A plug-in electricity meter needs something to stop against when it is pushed into its wall box. Design that seat; one goes on each side wall, so 40,000 a year.

The meter's rim is 175 mm across, and its rear face must come to rest 104 mm from the box's back. The side wall's inner face is 97.8 mm from the meter's centre, level with it, and is 1.2 mm galvanised sheet. Behind the rim the meter's base goes 10 mm deeper; keep a 160 mm circle free for it. Someone leaning on the meter puts 225 N on each seat, towards the back. The box is outdoors but rainproof, and gets painted after this piece is in.

An angle of 2 mm galvanised DX51D does it: an 18 mm leg spot welded to the wall and a 19 mm shelf facing the front, both 76 long. It is notched and folded in a progressive die, and one shape serves both walls.

The shelf's edge is cut to a radius of 81 mm about the meter's centre, so it clears the 160 circle and still catches 6.5 mm of the rim at mid-length.

At worst the load acts on the shelf's free edge, 19 mm from the wall: 225 x 19 = 4,275 N·mm. The section, 76 x 2² / 6 = 51 mm³, then sees 84 MPa, below the yield of this soft sheet.

The model, in OpenSCAD:

```openscad
// Meter support, drawn lying on the shelf's front face: Z points to the box's back.
// The origin is on the wall's inner face, level with the meter's centre, which lies towards -Y.

$fn = 96;

WIDTH = 198;
T = 1.2;
SUPPORT_T = 2;
SUPPORT_L = 76;
SUPPORT_W = 19;
SUPPORT_LEG = 18;
SUPPORT_R = 81;
eps = 0.01;

// Rectangle to the upper left of the origin, with its corner there rounded.
module rounded_corner(w, h, r) {
    translate([-w, 0]) square([w - r, h]);
    translate([-w, r]) square([w, h - r]);
    translate([-r, r]) circle(r);
}

// Section of a sheet, t thick, with a bend of inner radius r.
module bent(w, leg, t, r) {
    difference() {
        rounded_corner(w, leg, r + t);
        translate([-t, t]) rounded_corner(w, leg, r);
    }
}

module support() {
    difference() {
        rotate([90, 0, 90])
            linear_extrude(SUPPORT_L, center = true)
                bent(SUPPORT_W, SUPPORT_LEG, SUPPORT_T, SUPPORT_T);
        translate([0, T - WIDTH / 2, -eps])  // clears the meter's base
            cylinder(r = SUPPORT_R, h = SUPPORT_T + 2 * eps, $fn = 720);
    }
}

support();
```
